A robot's wrist swings between the two cheeks of a fork. A reducer in one cheek drives and locates it; the other cheek needs a support, put in after the wrist is in place, through which three leads of 4, 3.5 and 2 mm pass. Depths count inward from this cheek's outer face. The cheek is 10 mm thick, with a 44 mm bore and four M3 threads on a 52 mm circle. The wrist carries a 30 x 42 x 7 mm ball bearing from 12 to 19 mm deep, whose inner ring must be free to slide. Outside, the leads coil over the cheek, 4.5 mm above its face. The support takes up to 400 N across its axis, and the leads move whenever the wrist does. One per arm, 30 arms a year.

The support has to enter from outside, so it is a flanged sleeve: it passes through the cheek and into the bearing in one move. It is turned from 6061-T6, with both seats cut in one chucking so that they run true to each other.

The flange is 60 mm across and 4 mm thick, just under the moving leads, and its M3 screws are countersunk so that no head catches them. The body fits the 44 mm bore. Its nose is 29.98 mm for the bearing, and the shoulder stops at 11.5 mm, half a millimetre short of the ring. The ring can therefore slide, and the reducer alone fixes the wrist sideways.

A 24 mm bore leaves room for the leads to twist. The edges are rounded to spare them. The flange's rim lies half a millimetre under leads that wind across it, where a sharp edge could cut their sheaths, so its outer edge has a 0.5 mm radius. Both mouths have 1.5 mm radii, because chamfers of that size would leave corners that can chafe a moving sheath. The wall under the bearing is 3 mm. With 400 N acting 4 mm beyond the shoulder it sees about 1 MPa in bending.

The part in CadQuery (millimetres):

```python
"""Wrist sleeve. Z = 0 is the cheek's outer face and Z points outward, so depths into the cheek are negative."""

import cadquery as cq

CLEAR = {2.5: 2.9, 3: 3.4, 4: 4.5, 5: 5.5, 6: 6.6, 8: 9, 10: 11, 12: 13.5, 16: 17.5}
SUNK_HEAD = 2.24  # ISO 10642, times the thread
LEAD_IN = 0.5
PILOT_PLAY = 0.02  # off the diameter of the bearing's seat; the body in the cheek has 0.04

BEARING_BORE, BEARING_WIDTH = 30, 7  # ball bearing 61806-2RS, 30 x 42 x 7
BEARING_FLOAT = 0.5  # the reducers fix the joints, so the inner ring of each support bearing slides, and stands this far off its shoulder
FOREARM_HALF = 40
SLEEVE_D, SLEEVE_FLANGE, SLEEVE_BORE = 44, 60, 24
SLEEVE_MOUTH_R, SLEEVE_RIM_R = 1.5, 0.5  # moving leads pass over these edges
WRIST_HALF = 28


def make_wrist_sleeve():
    r = SLEEVE_BORE / 2
    body = SLEEVE_D / 2 - 0.02
    spigot = (BEARING_BORE - PILOT_PLAY) / 2
    shoulder = WRIST_HALF - FOREARM_HALF + BEARING_FLOAT
    end = WRIST_HALF - FOREARM_HALF - BEARING_WIDTH

    # (radius, z) corners, revolved about Z
    sleeve = (
        cq.Workplane("XZ")
        .polyline([
            (r, 4),
            (SLEEVE_FLANGE / 2, 4),
            (SLEEVE_FLANGE / 2, 0),
            (body, 0),
            (body, shoulder + 2 + LEAD_IN),
            (body - LEAD_IN, shoulder + 2),
            (BEARING_BORE / 2 + 1.5, shoulder + 2),
            (BEARING_BORE / 2 + 1.5, shoulder),
            (spigot, shoulder),
            (spigot, end + LEAD_IN),
            (spigot - LEAD_IN, end),
            (r, end),
        ])
        .close()
        .revolve(360, (0, 0, 0), (0, 1, 0))
    )

    # both mouths of the bore, then the flange's outer rim
    sleeve = sleeve.edges(cq.selectors.RadiusNthSelector(0)).fillet(SLEEVE_MOUTH_R)
    sleeve = sleeve.faces(">Z").edges(cq.selectors.RadiusNthSelector(-1)).fillet(SLEEVE_RIM_R)

    # countersunk M3 screws through the flange
    return (
        sleeve.copyWorkplane(cq.Workplane("XY", origin=(0, 0, 4)))
        .polarArray(52 / 2, 45, 360, 4)
        .cskHole(CLEAR[3], SUNK_HEAD * 3, 90)
    )


result = make_wrist_sleeve()
```
